Near the boiler, a diffusion pump's steel wall takes up most heat from condensing oil, and this length of water tube cools it there. It lies on a cylinder 550 mm outside, winds left-handed from 701.3 to 815.6 mm below the inlet face, and starts and ends at 92° from the foreline, where splices join it to further 12.7 mm tube: each has a 2 mm collar and a 10.9 mm spigot that enters 7 mm. It carries 6 L/min at up to 6 bar and 56 °C, should cover its band as closely as one length allows, and is wound 60 times a year on a bender that takes 6 m.

Three whole turns are the most that one length gives: 3 × π × 562.9 = 5.3 m, while a fourth would need 7.1 m. Whole turns also bring both ends to the same angle. Spread over the 114.3 mm band they lie at a pitch of 38.1 mm, with 25.4 mm of bare wall between tubes.

The tube is soft copper, which bends easily, conducts well and takes solder. It is wound to a centreline radius of 281.45 mm, which leaves 0.1 mm for solder between tube and wall, and it is tinned first, since heat must cross that joint along the whole length. The winding stops 0.43° short of three turns, or 2.1 mm, to make room for a splice's collar.

A 0.8 mm wall gives an 11.1 mm bore that slips over the spigots. Water runs through it at 100 / 0.97 = 103 cm/s, and 6 bar stresses the wall to only 0.6 × 11.1 / 1.6 = 4 MPa.

The part in CadQuery (millimetres):

```python
"""Close coil, drawn upside down: z = 0 is the inlet face, z rises toward the boiler, and x points to the foreline."""

from math import ceil, cos, degrees, radians, sin, sqrt, tau
import cadquery as cq

R_OUT = 275
TUBE_D = 12.7
TUBE_WALL = 0.8
SOLDER = 0.1
LIFT = TUBE_D / 2 + SOLDER
COIL_A, COIL_Z = -68, 92.5
WIDE, CLOSE = 63.5, 38.1
COIL = [[(560, WIDE)], [(1080, WIDE)], [(1080, WIDE)], [(208, WIDE), (872, CLOSE)], [(1080, CLOSE)]]
SPLICE_A = 0.43
COIL_R = R_OUT + LIFT


def polar(r, angle, z=0):
    return cq.Vector(r * cos(radians(angle)), r * sin(radians(angle)), z)


def wind(start, z, angle, r, pitch):
    """A clockwise, rising helix, drawn as pairs of tangent arcs."""

    def station(turned):
        place = polar(r, start - turned, z + pitch * turned / 360)
        return place, polar(tau * r, start - turned - 90, pitch).normalized()

    blend, n = degrees(TUBE_D / r), ceil(angle / 100)
    turns = [0] + [blend + (angle - 2 * blend) * k / n for k in range(n + 1)] + [angle]
    stations = [station(turned) for turned in turns]
    edges = []
    for (a, u), (b, v) in zip(stations, stations[1:]):
        chord, along = (b - a).Length, (b - a).dot(u + v)
        reach = chord**2 / (along + sqrt(along**2 + 2 * (1 - u.dot(v)) * chord**2))
        middle = (a + b + (u - v) * reach) * 0.5
        first = cq.Edge.makeTangentArc(a, u, middle)
        edges += [first, cq.Edge.makeTangentArc(middle, first.tangentAt(1), b)]
    return cq.Wire.assembleEdges(edges)


before = sum(COIL[:-1], [])
angle = COIL_A - sum(a for a, _ in before)
z = COIL_Z + sum(a * pitch / 360 for a, pitch in before)
length, pitch = COIL[-1][0]

path = wind(angle, z, length - SPLICE_A, COIL_R, pitch)  # room for the ferrule's collar
section = cq.Plane(
    origin=polar(COIL_R, angle, z),
    xDir=polar(-1, angle),
    normal=polar(tau * COIL_R, angle - 90, pitch).normalized(),
)

result = (
    cq.Workplane(section)
    .circle(TUBE_D / 2)
    .circle(TUBE_D / 2 - TUBE_WALL)
    .sweep(cq.Workplane(obj=path))
)
```
